For a robot arm's hand we need the palm and fixed finger in one part. Datum: the centre of the roll servo's disc face, x forward along the roll axis, z up.

The disc is 19.2 mm across with four M3 holes on a 14 mm circle. Outside a 13 mm radius the wrist reaches x = 1, and 16° of it, at radii 14 to 18 above the axis, reaches x = 3.5. The palm must stop against that piece at 163° each way.

The jaw servo's axis lies across at x = 23.5, z = 20.2. Its case, 24.7 mm in x and 32 in y with 1.5 mm side ridges, has its tail down at z = −14.8. M2 screws enter its sides at x = 13.3 and 33.8, z = −8.8 (+y side), −12.6 (−y) and 11.9 (both). Its lead plugs in on the −y side, at x = 24 to 32.6, z = 4.3 to 7.7. The jaw's 10 mm radius hubs turn on both sides, and its tip closes at x = 101, z = −8.

The jaw presses with up to 35 N at the tip, and the roll servo twists with 2.9 N m. Indoors; 1,000 a year.

The jaw servo stands in a pocket right behind the finger, so palm, pocket and finger can flow into one PLA print. It is printed on its flat heel: the pocket opens to the top and the layers run along the finger, which 35 N at the tip bends.

The palm is 7 mm thick, with a boss that reaches back to the disc. Its four screws go in from inside the pocket before the servo does. A lug 18° wide below the boss meets the wrist's 16° piece at 163° each way.

The pocket's side walls are about 8 mm thick and cut away round the jaw's hubs with 0.5 mm clearance. Six M2 screws hold the case, and a 14 mm hole in the heel lets it be pushed out.

The finger tapers to about 12 mm wide and ends in a round tip at x = 104. Its gripping face rises in steps to z = −7.9, so the tips meet first.

The part in CadQuery (millimetres):

```python
"""Gripper body."""

from itertools import pairwise
from math import cos, radians, sin, tan
import cadquery as cq

ROLL_AHEAD = 61
JAW_AHEAD, JAW_ASIDE = 23.5, 20.2
SERVO_NOSE, SERVO_TAIL, SERVO_HALF, SERVO_FACE = 10.2, 35, 12.35, 16
RIDGE_HALF = 6.5
RIDGE_TOP = 17.5
MOUNT_ACROSS, MOUNT_NOSE, MOUNT_FRONT, MOUNT_REAR = 10.25, 8.3, 29, 32.8
HORN_D = 19.2
HORN_CIRCLE = 14
HORN_HOLES = [(HORN_CIRCLE / 2 * cos(radians(a)), HORN_CIRCLE / 2 * sin(radians(a))) for a in (45, 135, 225, 315)]
PUSH, PLAY, GROOVE_PLAY, SWING_PLAY = 0.1, 0.15, 0.3, 0.5  # a side
LEAD_IN = 0.6
HEEL_FLAT = 0.4
POCKET_HALF, POCKET_FACE, GROOVE_HALF, GROOVE_TOP = SERVO_HALF + PLAY, SERVO_FACE + PUSH, RIDGE_HALF + GROOVE_PLAY, RIDGE_TOP + GROOVE_PLAY
M3_CLEAR, M3_HEAD, M3_GRIP, KEY_HOLE = 3.2, 6, 3, 3.4
M2_CLEAR, M2_HEAD, M2_GRIP = 2.2, 4.2, 2
PIN_HOLE = 1.6  # small holes, whose printed walls stiffen the infill round them
THROUGH = 80
RIM_BORE, RIM_R, RIM_HIGH = HORN_D / 2 + PUSH, 11.8, 1.5
RIM = [(RIM_BORE, -2), (RIM_BORE, RIM_HIGH - 0.4), (RIM_BORE + 0.4, RIM_HIGH), (RIM_R - 0.8, RIM_HIGH), (RIM_R, RIM_HIGH - 0.8), (RIM_R, -2)]
CRADLE_FRONT = 62
ROLL_STOP = 163
STOP_HORN_ARC = 16
STOP_RADII = (14, 18)
STOP_LUG_ARC = 360 - 2 * ROLL_STOP - STOP_HORN_ARC
PALM_BACK, PALM_TOP, PALM_HALF, PALM_CORNER, PALM_EDGE, BOSS_R = 4, 29.5, 24, 7, 3, 11.5
PALM_TAPER, WALL_FRONT, EAR_R = (12, 2.5), 37.5, 3.3
HEEL_LOW, HEEL_WIDE, HEEL_ROUND, HEEL_SLOPE, PUSH_HOLE = -34.4, 17, 4.5, (2, 17), 14
NEAR_WALL, FAR_WALL = [(16.5, 2.5), (WALL_FRONT, -5.5, 2)], [(20, 8), (31, 7, 6), (WALL_FRONT, 2.5, 3)]
HEEL_ROW = (HEEL_WIDE, PALM_HALF, HEEL_FLAT - HEEL_LOW, HEEL_ROUND)
FINGER_ROWS = [(28, *HEEL_ROW), (33, *HEEL_ROW), (37, HEEL_WIDE, 21.5, *HEEL_ROW[2:]), (45, 12.5, 13, HEEL_ROW[2], 4), (51, 10.7, 10.7, 32.5, 3.5),
               (62, 9.2, 9.2, 28.3, 3), (104.5, 5.2, 5.2, 12.2, 2.5)]
FINGER_STEPS = [(45, -13.3), (65, -11.6), (85, -9.9), (95, -7.9)]
FINGER_PINS = [(9.5 + 12.5 * k, -29.5) for k in range(3)] + [(52.5 + 8.5 * k, -27 + 3.4 * k) for k in range(5)]
FINGER_BLEND, FINGER_TOP = 3, 34
TIP_LONG, TIP_LAND, TIP_DROP, TIP_ROUND, TIP_ANGLES = 7, 2.4, 1.3, 3, (0, 20, 38, 53, 65, 75, 83)
JAW_R = 10
SEAT_6 = cq.Plane((JAW_AHEAD, 0, JAW_ASIDE), (0, 0, 1), (0, 1, 0))
TAIL_SCREWS = [(face, -back, way * MOUNT_ACROSS) for face, back in ((1, MOUNT_FRONT), (-1, MOUNT_REAR)) for way in (1, -1)]
EAR_SCREWS = [(face, -MOUNT_NOSE, -MOUNT_ACROSS) for face in (1, -1)]


def outline(corners, offset=0):
    """A closed outline in XZ; a corner with a third number is rounded to that radius."""
    sketch = cq.Sketch().polygon([c[:2] for c in [*corners, corners[0]]])
    for x, y, radius in [c for c in corners if len(c) == 3]:
        sketch = sketch.reset().vertices(cq.selectors.NearestToPointSelector((x, y, 0))).fillet(radius)
    return cq.Workplane("XZ").workplane(offset=offset).placeSketch(sketch.reset())


def across(corners, half=THROUGH):
    """An outline in XZ, extruded by half to each side."""
    return outline(corners, -half).extrude(2 * half)


def oblong(xs, ys):
    return [(xs[0], ys[0]), (xs[1], ys[0]), (xs[1], ys[1]), (xs[0], ys[1])]


def rounds(plane, places, d, point=None, offset=0):
    """Circles, or teardrops pointed at that angle for holes that lie on the printer."""
    work = cq.Workplane(plane).workplane(offset=offset)
    if point is None:
        return work.pushPoints(places).circle(d / 2)
    for x, y in places:
        start, middle, end, tip = [(x + r * cos(radians(point + a)), y + r * sin(radians(point + a)))
                                   for r, a in ((d / 2, 45), (d / 2, 180), (d / 2, -45), (d / 2 * 2 ** 0.5, 0))]
        work = work.moveTo(*start).threePointArc(middle, end).lineTo(*tip).close()
    return work


def sector(radii, arc):
    """A stop on the roll axis, whose flanks point at it; negative radii lie below the axis."""
    return [(way * r * tan(radians(arc / 2)), r) for way, r in ((1, radii[0]), (1, radii[1]), (-1, radii[1]), (-1, radii[0]))]


def finger_section(x, half, wide, deep, corner):
    """Across a finger: a back with round edges, and flanks that swell from half to wide on their way toward its gripping side."""
    neck, shoulder = (corner - deep + rise for rise in HEEL_SLOPE)
    middle = (neck + shoulder) / 2
    edges = [cq.Edge.makeLine(cq.Vector(corner - half, -deep), cq.Vector(half - corner, -deep))]
    for side in (1, -1):
        flank = [cq.Vector(side * half, neck), cq.Vector(side * half, middle), cq.Vector(side * wide, middle), cq.Vector(side * wide, shoulder)]
        edges += [
            cq.Edge.makeTangentArc(cq.Vector(side * (half - corner), -deep), cq.Vector(side, 0), cq.Vector(side * half, corner - deep)),
            cq.Edge.makeLine(cq.Vector(side * half, corner - deep), flank[0]),
            cq.Edge.makeBezier(flank),
            cq.Edge.makeLine(flank[-1], cq.Vector(side * wide, FINGER_TOP)),
        ]
    edges.append(cq.Edge.makeLine(cq.Vector(-wide, FINGER_TOP), cq.Vector(wide, FINGER_TOP)))
    return cq.Wire.combine(edges)[0].moved(cq.Location(cq.Plane((x, 0, 0), (0, 1, 0), (1, 0, 0))))


def cut_case_screws(body, seat, screws, point=None):
    """Counterbored holes for the M2 screws that hold a case."""
    for face in (1, -1):
        places = [s[1:] for s in screws if s[0] == face]
        body = body.cut(rounds(seat, places, M2_CLEAR, offset=face * SERVO_FACE).extrude(face * M2_GRIP))
        body = body.cut(rounds(seat, places, M2_HEAD, point, face * (SERVO_FACE + M2_GRIP)).extrude(face * THROUGH))
    return body


def blended(rows, x):
    """A finger's sizes at x: straight from row to row, with each knee eased over the blend's length."""
    def straight(x):
        a, b = next((pair for pair in pairwise(rows) if x <= pair[1][0]), rows[-2:])
        return [u + (v - u) * (x - a[0]) / (b[0] - a[0]) for u, v in zip(a[1:], b[1:])]
    return [sum(sizes) / 7 for sizes in zip(*(straight(x + FINGER_BLEND * k / 3) for k in range(-3, 4)))]


def make_finger(rows, steps):
    """A finger lofted through its rows to a round tip; its gripping face rises by steps."""
    (root, *_), (tip, *_), grip = rows[0], rows[-1], steps[-1][1]
    neck, land = tip - TIP_LONG, TIP_LAND - grip
    count = round((neck - root) / FINGER_BLEND)
    stations = [(root + (neck - root) * k / count, 1) for k in range(count)] + [(neck + TIP_LONG * sin(radians(a)), cos(radians(a))) for a in TIP_ANGLES]
    sections = []
    for x, full in stations:
        half, wide, deep, corner = blended(rows, x)
        sections.append(finger_section(x, half * full, wide * full, land + (deep - land) * full, corner * full))
    face = [(steps[0][0], THROUGH), steps[0]]
    for x, z in steps[1:]:
        face += [(x, face[-1][1]), (x, z)]
    face += [(tip - TIP_DROP, grip, TIP_ROUND), (tip + TIP_DROP, grip - 2 * TIP_DROP), (tip + TIP_DROP, THROUGH)]
    return cq.Workplane(obj=cq.Solid.makeLoft(sections)).clean().cut(across(face))


palm, front, floor = JAW_AHEAD - POCKET_HALF, JAW_AHEAD + POCKET_HALF, JAW_ASIDE - SERVO_TAIL
ear_x, ear_z = JAW_AHEAD - MOUNT_ACROSS, JAW_ASIDE - MOUNT_NOSE

# Palm and heel, which flow on into the fixed finger
body = (
    cq.Workplane("YZ")
    .add(finger_section(PALM_BACK, *HEEL_ROW))
    .toPending()
    .extrude(FINGER_ROWS[0][0] - PALM_BACK)
    .cut(across(oblong((0, WALL_FRONT), (PALM_TOP, THROUGH))))
    .edges("|X").edges(">Z").fillet(PALM_CORNER)
    .cut(across([(PALM_BACK, PALM_TAPER[0], 20), (PALM_BACK + PALM_TAPER[1], PALM_TOP), (0, PALM_TOP), (0, 0), (PALM_BACK, 0)]))
)
body = (
    body.faces().filter(lambda f: f.normalAt().x < -0.9)
    .edges().filter(lambda e: e.BoundingBox().ylen < 2 * PALM_HALF - 1)
    .fillet(PALM_EDGE)
    .union(make_finger(FINGER_ROWS, FINGER_STEPS))
    .cut(across(oblong((0, THROUGH), (-THROUGH, HEEL_LOW))))  # the flat that it is printed on
)

# Walls of the jaw servo: each has an ear for a third screw, and the one at -y is cut down to clear the lead's plug
for way, wall in ((1, NEAR_WALL), (-1, FAR_WALL)):
    above = [(palm, THROUGH), (palm, ear_z + EAR_R), (ear_x + EAR_R, ear_z + EAR_R), (ear_x + EAR_R, ear_z - EAR_R), *wall,
             (WALL_FRONT, floor, 2), (FINGER_STEPS[0][0], floor), (FINGER_STEPS[0][0], THROUGH)]
    body = body.cut(outline(above).extrude(way * THROUGH))
    body = body.cut(rounds(SEAT_6, [(0, 0)], 2 * (JAW_R + SWING_PLAY), offset=way * SERVO_FACE).extrude(way * THROUGH))

# The room for a case, with grooves for its ridges and a lead-in where it opens
for half, face in ((POCKET_HALF, POCKET_FACE), (GROOVE_HALF, GROOVE_TOP)):
    body = body.cut(cq.Workplane(SEAT_6).center((SERVO_NOSE - SERVO_TAIL) / 2, 0).box(SERVO_NOSE + SERVO_TAIL, 2 * half, 2 * face))
lead_in = (
    cq.Workplane("XY", origin=(JAW_AHEAD, 0, PALM_TOP - LEAD_IN))
    .rect(2 * POCKET_HALF, 2 * POCKET_FACE)
    .workplane(offset=LEAD_IN)
    .rect(2 * (POCKET_HALF + LEAD_IN), 2 * (POCKET_FACE + LEAD_IN))
    .loft(ruled=True)
)
body = body.cut(lead_in).cut(across(oblong((front, FINGER_STEPS[0][0]), (floor, THROUGH)), POCKET_FACE))
body = cut_case_screws(body, SEAT_6, TAIL_SCREWS, 0)
body = cut_case_screws(body, SEAT_6, EAR_SCREWS)
body = body.cut(rounds("XY", [(JAW_AHEAD, 0)], PUSH_HOLE, offset=floor).extrude(-THROUGH))
body = body.cut(rounds("XZ", FINGER_PINS, PIN_HOLE, offset=-THROUGH).extrude(2 * THROUGH))

# Boss on the roll horn, with the lug of the roll stop toward the heel
body = body.union(cq.Workplane(obj=cq.Solid.makeCone(RIM_R, BOSS_R + 1.8, PALM_BACK + 1, cq.Vector(0, 0, 0), cq.Vector(1, 0, 0))))
# A rim over the edge of the horn, which centres the screw holes on it
body = body.union(cq.Workplane("XY").polyline([(-high, r) for r, high in RIM]).close().revolve(360, (0, 0, 0), (1, 0, 0)))
lug = ROLL_AHEAD + PALM_BACK - CRADLE_FRONT - SWING_PLAY
stop = [cq.Workplane("YZ", origin=(PALM_BACK - high, 0, 0)).polyline(sector((-BOSS_R, high - lug - STOP_RADII[1]), STOP_LUG_ARC)).close().val()
        for high in (0, lug)]
body = body.union(cq.Workplane(obj=cq.Solid.makeLoft(stop, True)))

# Counterbored M3 holes on the horn's circle, and a sight hole over its centre screw, too small to let that screw out
body = (
    body.cut(rounds("YZ", [(0, 0)], KEY_HOLE, 90).extrude(palm))
    .cut(rounds("YZ", HORN_HOLES, M3_CLEAR).extrude(M3_GRIP))
    .cut(rounds("YZ", HORN_HOLES, M3_HEAD, 90, M3_GRIP).extrude(palm - M3_GRIP))
)

result = body
```
